This plate carries the driven end of a coil winder's traverse. Positions: (y from cabinet front, z from bench).

- Stands on the floor, z 27; M6 from below at y 110 and 250. Enters upright through a rear opening, z 45 to 255.
- Inner face: 12 mm tie rods, on which the carriage slides, enter 3 mm deep at (125, 195) and (259, 195), each with an M6 end screw.
- Ball screw at (170, 195): housing with 38 mm pilot from inside, four M4 through on 50; thrust 200 N, peak 800.
- Stepper, 57 mm square, at (140, 120), passes through from outside with a socket standing 7 mm out in front. Its carrier takes M4 at y 101 and 179, z 100 and 140, and moves 3 mm up or down.
- Home sensor inside: M3 at (226, 211.25) and (226, 230.25). Its flag, 12 × 1.5, may overrun at (208, 220.75).
- A screw with 13 mm head goes in through (218, 195).
- Fan air and cables must pass.
- 500 yearly.

The thrust of the ball screw decides the layout. Screw and tie rods lie at one height, so the force runs straight into the rods and does not tip the plate. At the 800 N peak the nearer rod takes 800 × 89 / 134 = 531 N.

I use 10 mm S235, with outline and windows laser-cut. The 38 mm housing seat and the two rod seats, 3 mm deep, are milled in one clamping, which keeps screw and rods at their distances. Holes up to 6.6 mm are drilled, and the plate is then blackened. The floor screws enter the lower edge, where an M6 thread leaves 2 mm of steel on each side. The height of 208 mm passes the rear opening.

The stepper's window is 62 × 68 mm: 2.5 mm free at each side, and 5.5 mm above and below for belt tensioning. A notch in its front edge lets the socket through and leaves 12.5 mm to the plate's edge.

An 18 × 10 mm window takes the flag if the carriage overruns. A 16 mm hole passes the screw head and its key, and a window of 55 × 90 mm is for air and cables.

CAD program (build123d, mm):

```python
"""Left plate, drawn flat: x is the brief's y, y is the brief's z. The outer face lies at z = 0, the inner face at z = 10."""

from math import cos, radians, sin
from build123d import *

def polar(r, angle, about=(0, 0)):
    return about[0] + r * cos(radians(angle)), about[1] + r * sin(radians(angle))


def circle_of(d, count, start=45, about=(0, 0)):
    return [polar(d / 2, start + k * 360 / count, about) for k in range(count)]


def corners(w, h, about=(0, 0)):
    return [(about[0] + i * w / 2, about[1] + j * h / 2) for j in (-1, 1) for i in (-1, 1)]


CLEAR = {3: 3.4, 4: 4.5, 5: 5.5, 6: 6.6, 8: 9}
SUNK_HEAD = {4: (8.96, 2.5), 6: (13.44, 4)}  # across, key
LEAD_IN = 0.5
CAB_T = 2
FOOT_H = 25
FLOOR_Z = FOOT_H + CAB_T
PLATE_T, PLATE_TOP, PLATE_REAR = 10, 235, 272
LEFT_X = 75
LEFT_FRONT = 90
LEFT_FEET = [(LEFT_X + PLATE_T / 2, y) for y in (110, 250)]
FORK_PITCH = 19
TRAVERSE_Z = 195
BAR, SCREW, RODS = (218, TRAVERSE_Z), (170, TRAVERSE_Z), [(y, TRAVERSE_Z) for y in (125, 259)]
ROD_D = 12
ROD_SEAT = 3
CARRIAGE_H = 50
SUPPORT_D = 38
SUPPORT_HOLES = circle_of(50, 4)
STEPPER = (SCREW[0] - 30, TRAVERSE_Z - 75)
STEPPER_FRAME = 57
STEPPER_SLOTS = corners(78, 40)
FLAG_T = 1.5
FLAG_Y = 208
FLAG_W = 12
HOME_AT, FLAG_WINDOW = (FLAG_Y + 18, TRAVERSE_Z + CARRIAGE_H / 2 + FLAG_T / 2), (FLAG_W + 6, 10)


def seat(origin, normal, x_dir=None):
    return Plane(origin=origin, z_dir=normal, x_dir=x_dir or ((0, 1, 0) if normal[0] else (1, 0, 0))).location


def forward(y, at):
    return seat((at[0], y, at[1]), (0, -1, 0))


def up(z, at=(0, 0)):
    return Location((*at, z))


def down(z, at=(0, 0)):
    return seat((*at, z), (0, 0, -1))


def rounded(size, r, spots=((0, 0),), z=0):
    with BuildSketch(Plane.XY.offset(z)) as outline:
        with Locations(*spots):
            RectangleRounded(*size, r)
    return outline.sketch


def drill(places, d, depth):
    """Holes that go in against the z of each place."""
    with Locations(*places):
        Cylinder(d / 2, depth, align=(Align.CENTER, Align.CENTER, Align.MAX), mode=Mode.SUBTRACT)


def pierce(spots, d):
    with Locations(*spots):
        Hole(d / 2)


def bored(places, d, depth=None):
    """Seats with a lead-in."""
    with Locations(*places):
        CounterSinkHole(d / 2, d / 2 + LEAD_IN, depth, counter_sink_angle=90)


def sink(places, d):
    with Locations(*places):
        CounterSinkHole(CLEAR[d] / 2, SUNK_HEAD[d][0] / 2, counter_sink_angle=90)


with BuildPart() as plate:
    extrude(rounded((PLATE_REAR - LEFT_FRONT, PLATE_TOP - FLOOR_Z), 5, [((PLATE_REAR + LEFT_FRONT) / 2, (PLATE_TOP + FLOOR_Z) / 2)]), PLATE_T)
    extrude(rounded((STEPPER_FRAME + 5, STEPPER_FRAME + 11), 5, [STEPPER]), PLATE_T, mode=Mode.SUBTRACT)
    extrude(rounded((18, 20), 3, [(STEPPER[0] - STEPPER_FRAME / 2, STEPPER[1])]), PLATE_T, mode=Mode.SUBTRACT)  # way for the stepper's socket
    extrude(rounded((55, 90), 10, [(225, 100)]), PLATE_T, mode=Mode.SUBTRACT)  # air and cables
    extrude(rounded(FLAG_WINDOW, 3, [(FLAG_Y, HOME_AT[1])]), PLATE_T, mode=Mode.SUBTRACT)  # way for the flag when the carriage overruns
    pierce([(STEPPER[0] + u, STEPPER[1] + v) for u, v in STEPPER_SLOTS], 4)
    bored([up(PLATE_T, SCREW)], SUPPORT_D)
    pierce([(SCREW[0] + u, SCREW[1] + v) for u, v in SUPPORT_HOLES], CLEAR[4])
    pierce(circle_of(FORK_PITCH, 2, 90, HOME_AT), 3)
    pierce([BAR], 16)  # way for the bar's screw and its key
    drill([up(PLATE_T, p) for p in RODS], ROD_D, ROD_SEAT)
    sink([down(0, p) for p in RODS], 6)
    drill([forward(FLOOR_Z, (y, PLATE_T / 2)) for _, y in LEFT_FEET], 6, 14)

result = plate.part
```
